Stub axle between gearmotor and drive wheel of a 15 kg robotic mower. Distances are in mm from the gearmotor's face, outward.

- Gearmotor shaft: 12 diameter, 25 long, with a 4 × 4 × 14 parallel key starting at 6.
- Two ball bearings, 20 bore and 7 wide, starting at 3.2 and 19.
- Oil seal for a 20 shaft, from 26.5 to 30.5.
- Wheel hub from 36 to 50: bore 16 with two flats 13 apart. A 3 washer and an M12 locking nut, 14.4 high, hold it.
- The hub cap's inside is at 70.
- Torque 10 N m at stall. Radial load 150 N at 47, the whole mower on one wheel.
- Wet grass and fertiliser outside the seal.
- 16,000 a year.

All the diameters on this part are concentric, so it is turned from bar, with both bearing seats and the seal's track in one chucking. Stainless 303 resists the wet end and cuts freely.

A 23 mm collar between the bearings locates both. The 20 mm seat runs on outward as the seal's track. The axle enters the seal hub end first. A plain 0.5 mm chamfer would meet the lip at 19 mm, where a 20 mm seal wants 17.7 mm, and its corner could fold or cut the lip. So a 25° cone, free of burrs, leads in from 17.7 mm over the last 2.5 mm before the hub. It leaves the hub about 60 mm² of shoulder, or 170 MPa under 10 kN from the nut. Inside, a 12.02 mm blind bore takes the motor shaft, and its keyway is slotted to 21 mm. The key has 10 mm of straight flank standing 1.6 mm high: 10 N m / 6 mm = 1,670 N, or 104 MPa. A keyway that ended in solid metal would give the slotting tool no room to run out, so a groove 16.4 mm in diameter is turned in the bore from 21 to 24 mm; the keyway's corners reach 16.1 mm. The wall left there is 1.8 mm, and 1.6 mm at the edge of the outer relief, where it sees 13 MPa in torsion.

The hub seat is 16 mm with two milled flats 13 mm apart, so the nut clamps and the flats drive. Taken as a plain 13 mm bar, this section sees 23 MPa in torsion. Reliefs at the shoulders let bearings and hub seat squarely. The M12 end stops at 69 mm, inside the cap.

CAD program (FreeCAD, mm):

```python
"""Axle."""

import FreeCAD as App
import Part
from FreeCAD import Vector

SIDES = (-1, 1)  # the two flats
GEAR_SHAFT_D = 12
GEAR_KEY = (4, 14)
BEARING_ID = 20
BEARING_W = 7
BEARING_AT = (3.2, 19)
AXLE_COLLAR_D = 23
HUB_AT = 36
HUB_L = 14
HUB_BORE = 16
HUB_FLATS = 13
AXLE_END = 69
AXLE_BORE_END = 27
KEYWAY_END = 21
KEYWAY_GROOVE = (16.4, 3)  # the slotting tool runs out into it: diameter, width
AXLE_RELIEF = (2, 0.2)
SEAL_LEAD_IN = (17.7, 2.5)  # a cone of 25 degrees leads the axle into its seal: small diameter, length
AXLE_SEAT_D = BEARING_ID + 0.01  # k5


def block(x0, x1, y0, y1, z0, z1):
    return Part.makeBox(abs(x1 - x0), abs(y1 - y0), abs(z1 - z0), Vector(min(x0, x1), min(y0, y1), min(z0, z1)))


def axle_profile():
    """Radius and height along the outside, from the motor's end to the M12 thread."""
    seat, collar, hub, start, flats = AXLE_SEAT_D / 2, AXLE_COLLAR_D / 2, HUB_BORE / 2, BEARING_AT[0] + 0.3, HUB_AT + HUB_L - 0.5
    relief = lambda r, z, way: [(r - AXLE_RELIEF[1], z), (r - AXLE_RELIEF[1], z + way * AXLE_RELIEF[0]), (r, z + way * AXLE_RELIEF[0])][::way]
    return [(seat - 0.5, start), (seat, start + 0.5), *relief(seat, BEARING_AT[0] + BEARING_W, -1), (collar, BEARING_AT[0] + BEARING_W), (collar, BEARING_AT[1]), *relief(seat, BEARING_AT[1], 1),
            (seat, HUB_AT - SEAL_LEAD_IN[1]), (SEAL_LEAD_IN[0] / 2, HUB_AT), *relief(hub, HUB_AT, 1), (hub, flats - 0.5), (hub - 0.5, flats), (4.7, flats), (4.7, flats + 3), (6, flats + 4.3), (6, AXLE_END - 1.3), (4.7, AXLE_END)]


bore, start = GEAR_SHAFT_D / 2 + 0.01, axle_profile()[0][1]
groove, groove_end = KEYWAY_GROOVE[0] / 2, KEYWAY_END + KEYWAY_GROOVE[1]
profile = [*axle_profile(), (0, AXLE_END), (0, AXLE_BORE_END + 2.2), (bore, AXLE_BORE_END), (bore, groove_end), (groove, groove_end), (groove, KEYWAY_END), (bore, KEYWAY_END),
           (bore, start + 0.5), (bore + 0.5, start)]
points = [Vector(r, 0, z) for r, z in profile]
axle = Part.Face(Part.makePolygon(points + points[:1])).revolve(Vector(0, 0, 0), Vector(0, 0, 1), 360)
for s in SIDES:
    axle = axle.cut(block(-HUB_BORE / 2, HUB_BORE / 2, s * HUB_FLATS / 2, s * (HUB_FLATS / 2 + 4), HUB_AT, HUB_AT + HUB_L))
axle = axle.cut(block(0, GEAR_SHAFT_D / 2 + 1.8, -GEAR_KEY[0] / 2, GEAR_KEY[0] / 2, 0, KEYWAY_END + 1))  # keyway to DIN 6885, open into the groove

result = axle.removeSplitter()
Part.show(result)
```
